In a battery light, each outer end of a pair of AAA cells needs a terminal that passes 0.42 A to a soldered lead. Measured from the cell's axis, it stands in a slot 10 mm wide and 0.6 mm deep against the bay's end wall, with a front opening 7.2 mm wide. The slot is open at the bottom, where a cover lies 5.3 mm below the axis. The bay's plastic roof starts 5.4 mm above and is 1.2 mm thick; it has a 1 x 2.9 mm slit 2.5 mm to one side and a wider notch 2.5 mm to the other. Another part lies 9.3 mm above the axis. The terminal meets either the cell's 3.7 mm pip or a separate coil spring, 4.2 mm across in 0.5 mm wire, which presses with about 6 N. Four go into each light, so 1.2 million are needed a year.

The separate coil spring does all the pressing, so this can be a plain blanking of 0.4 mm DC01 steel, with no spring temper. Nickel plating keeps it bright and easy to solder.

The plate is 9.6 mm wide and slides up the slot from below. An embossed cone, 4.8 mm across and 0.8 mm high, does two jobs: it meets the pip, or it centres the spring's end coil. Its flank slopes at only 25 degrees and its edges are rounded, so the steel stretches little.

A 2.5 mm lug passes through the slit and is bent over the roof, which locks the plate without another part. On the other side a solder tag rises through the notch to 8.8 mm above the axis, clear of the part above. It stands free of the plastic, so soldering heat does less harm, and its 1 mm eye holds the wire.

The model, in FreeCAD:

```python
"""Single contact. The origin lies on the cell's axis, at the bay's end wall; Y points up and Z toward the cell."""

import FreeCAD as App
import Part
from FreeCAD import Vector
from math import radians, sin, tan

EDGE_R = 0.5
THIN = 1.2
RIB = 1
PLATE_T = 0.4
PLATE_W = 9.6
PLATE_UP = 5.4
PLATE_DOWN = 4.4
PLATE_R = 0.8
BUTTON_D, BUTTON_H, BUTTON_R, BUTTON_SLOPE = 4.8, 0.8, 0.8, 25
TAB_W, TAB_X, LUG_L, TAG_L, TAG_HOLE = 2.5, 2.5, 3, 3.4, 1
TAG_EYE = PLATE_UP + TAG_L - TAB_W / 2


def rounded_sheet(width, height, x, y, r):
    """A sheet with rounded corners, its lower left corner at x, y."""
    sheet = Part.makeBox(width, height, PLATE_T, Vector(x, y, 0))
    corners = [e for e in sheet.Edges if abs(e.Vertexes[0].Z - e.Vertexes[1].Z) > 0.01]
    return sheet.makeFillet(r, corners)


def cone(d, z):
    """A button's cone, d across at z, that narrows toward the cell."""
    top_r = d / 2 - BUTTON_H / tan(radians(BUTTON_SLOPE))
    return Part.makeCone(d / 2, top_r, BUTTON_H, Vector(0, 0, z))


def contact_plate():
    """A plate with a shallow cone. The cone leads in and meets a cell's pip, or centres the end coil of a spring."""
    high = PLATE_UP + PLATE_DOWN
    plate = rounded_sheet(PLATE_W, high, -PLATE_W / 2, -PLATE_DOWN, PLATE_R)
    plate = plate.fuse(cone(BUTTON_D, PLATE_T))
    plate = plate.cut(cone(BUTTON_D - 2 * PLATE_T * tan(radians(BUTTON_SLOPE / 2)), 0)).removeSplitter()
    for z, r in ((PLATE_T, BUTTON_R), (BUTTON_H, BUTTON_R), (0, BUTTON_R + PLATE_T), (BUTTON_H + PLATE_T, BUTTON_R + PLATE_T)):
        # a full circle has a single vertex
        circles = [e for e in plate.Edges if len(e.Vertexes) == 1 and abs(e.CenterOfMass.z - z) < 0.01]
        plate = plate.makeFillet(r, circles)
    return plate


radius = 1.5 * PLATE_T
inner_r, outer_r = radius - PLATE_T / 2, radius + PLATE_T / 2

# a lug, bent over the roof of the bay after fitting, holds the plate
lug_x = -TAB_X - TAB_W / 2
bend_y = PLATE_UP + THIN - PLATE_T
bend = Vector(lug_x, bend_y, outer_r)
diagonal = Vector(0, sin(radians(45)), -sin(radians(45)))
outer_start = Vector(lug_x, bend_y, 0)
outer_end = Vector(lug_x, bend_y + outer_r, outer_r)
inner_start = Vector(lug_x, bend_y + inner_r, outer_r)
inner_end = Vector(lug_x, bend_y, PLATE_T)
profile = Part.Wire([
    Part.Arc(outer_start, bend + diagonal * outer_r, outer_end).toShape(),
    Part.makePolygon([
        outer_end,
        outer_end + Vector(0, 0, LUG_L),
        inner_start + Vector(0, 0, LUG_L),
        inner_start,
    ]),
    Part.Arc(inner_start, bend + diagonal * inner_r, inner_end).toShape(),
    Part.makePolygon([
        inner_end,
        Vector(lug_x, PLATE_UP, PLATE_T),
        Vector(lug_x, PLATE_UP, 0),
        outer_start,
    ]),
])
lug = Part.Face(profile).extrude(Vector(TAB_W, 0, 0))

# a single contact's solder tag stays upright, clear of the plastic, with an eye for its wire
tag = rounded_sheet(TAB_W, TAG_L + RIB, TAB_X - TAB_W / 2, PLATE_UP - RIB, EDGE_R)
eye = Part.makeCylinder(TAG_HOLE / 2, PLATE_T, Vector(TAB_X, TAG_EYE, 0))

result = contact_plate().fuse(lug).fuse(tag).cut(eye).removeSplitter()
Part.show(result)
```
